- Outer face of the lower half of a machine's end wall. It keeps chips in, and the corner posts are screwed on through it.
- Datum: the middle of the outer face; y across, z up, x inward.
- The wall panel is 2,390 wide and 680 high. A flat inner sheet, 2 thick, closes it from x 18 to 20.
- Stiffening bars 16 thick and 667 long stand upright between the two sheets.
- A corner post laps 30 over each end, with M6 screws at y ±1180, z -180 and 175, into the end bars.
- Another panel stands on the top edge.
- Each post brings up to 425 N down on its two screws here.
- Both ends of the machine use it: 24 a year.

This is a wide, light cover, so I take 2 mm DC01, cut by laser and folded along both long edges. The two flanges are 18 deep. The inner sheet lands on them, and together they make a closed panel 20 thick with no open edge at top or bottom for chips to enter.

The bends have an inside radius of 4. The bars are 6.5 short at each end, so they clear the bends and lie flat on the sheet, where they are welded.

The ends stay unfolded, because the end bars fill them and the posts cover them. Four 6.6 holes take the posts' screws. Even if the screws slipped and bore on the sheet, 425 N on two of them is 425 / (2 x 6 x 2) = 18 MPa.

The holes lie evenly about the middle, so turning the panel about its upright axis fits it to the other end of the machine.

CAD program (CadQuery, mm):

```python
"""Lower skin."""

from itertools import product as every
import cadquery as cq

TABLE_Z = 780
WALL_W = 2390
WALL_T = 20
SKIN = 2
WALL_Z, SEAM_Z = (100, 1830), TABLE_Z
LOWER_H = SEAM_Z - WALL_Z[0]
LOWER_Z = WALL_Z[0] + LOWER_H / 2
WALL_BAR = 30
LONG_BEND_R = 4
WALL_SCREW_Y = (WALL_W - WALL_BAR) / 2
LOWER_SCREW_ZS = (260, 615)
M6_CLEARANCE = 6.6

WALL_ENDS = (-WALL_SCREW_Y, WALL_SCREW_Y)

inside = (
    cq.Workplane("XY", origin=(SKIN, 0, 0))
    .box(WALL_T, WALL_W, LOWER_H - 2 * SKIN, centered=(False, True, True))
    .edges("|Y and <X")
    .fillet(LONG_BEND_R)
)

screw_holes = (
    cq.Workplane("YZ")
    .pushPoints(list(every(WALL_ENDS, [z - LOWER_Z for z in LOWER_SCREW_ZS])))
    .circle(M6_CLEARANCE / 2)
    .extrude(SKIN)
)

skin = (
    cq.Workplane("XY")
    .box(WALL_T - SKIN, WALL_W, LOWER_H, centered=(False, True, True))
    .edges("|Y and <X")
    .fillet(LONG_BEND_R + SKIN)
    .cut(inside)
    .cut(screw_holes)
)

result = skin
```
